Rectangular aluminium tubes slide inside one another in a table's lifting column, and this small part guides them. There are 32 in a column, so 6,400 a year.

It sits on the outside of the smaller tube, whose wall is at least 5 mm thick. There it finds a pair of 5 mm holes, 10 mm apart along the tube. Between you and the wall lies a 1 mm shim with 6.2 mm holes; its thickness is picked in steps of 0.05 mm to suit the tubes and leave no play. The next tube's inner face is 5 mm from the wall, and you must fill what remains.

Measured from the middle of the pair, the tube's foot is 11 mm below, the next tube's mouth can be 14 mm above (12 mm if a limit switch fails and the column runs to its metal stop), and the flat ends 11 mm to one side.

Each part takes up to 2,400 N square to the wall and slides at 3 mm/s, greased. It must stay on by itself while the tubes are put together.

6,400 a year is enough to pay for a small mould, and acetal slides well on greased aluminium. The pad is 22 x 18 mm and 4 mm thick, so with the shim it fills the 5 mm gap.

After draft and chamfers about 325 mm² bears on the next tube: 2,400 / 325 = 7.4 MPa, modest for slow, greased sliding.

Two pegs, 5.08 mm in diameter, press into the 5 mm holes and hold the pad without glue or screws. They are 4 mm long, so 3 mm enters the wall past the shim. Each has a 0.5 mm root fillet and a chamfered tip.

The sides have 2 degrees of draft. A 2 mm hole through each peg avoids a thick lump in the moulding and holds grease. Chamfers of 1.5 mm at the upper and lower ends lead the pad into the next tube's mouth.

The part in FreeCAD (millimetres):

```python
"""Glide pad. Lies on the shim at z = 0, midway between the two holes; x runs along the tube, z away from the wall."""

import math

import FreeCAD as App
import Part
from FreeCAD import Vector

BREAK = 0.5
PAD_L = 22
PAD_W = 18
PAD_T = 4
PEG_D = 5
PEG_L = 4
PEG_GRIP = 0.08
PEG_PITCH = 10

inset = PAD_T * math.tan(math.radians(2))
x, y = PAD_L / 2, PAD_W / 2

# a wedge narrows along its y, so it is stood up onto z
pad = Part.makeWedge(
    -x, 0, -y, -y + inset, -x + inset,
    x, PAD_T, y, y - inset, x - inset,
).rotated(Vector(0, 0, 0), Vector(1, 0, 0), 90)
ends = [
    e for e in pad.Edges
    if e.BoundBox.ZMin > PAD_T - 0.01 and e.BoundBox.XLength < 0.01
]
pad = pad.makeChamfer(1.5, ends)  # leads into the next tube's mouth

centres = [Vector(-PEG_PITCH / 2, 0, -PEG_L), Vector(PEG_PITCH / 2, 0, -PEG_L)]
pegs = [Part.makeCylinder((PEG_D + PEG_GRIP) / 2, PEG_L, c) for c in centres]
pad = pad.multiFuse(pegs).removeSplitter()


def circles_at(shape, z):
    return [
        e for e in shape.Edges
        if isinstance(e.Curve, Part.Circle) and abs(e.Curve.Center.z - z) < 0.01
    ]


pad = pad.makeFillet(BREAK, circles_at(pad, 0))
pad = pad.makeChamfer(BREAK, circles_at(pad, -PEG_L))

for c in centres:
    pad = pad.cut(Part.makeCylinder(2 / 2, PEG_L + PAD_T, c))  # cores the peg, and holds grease

result = pad
Part.show(result)
```
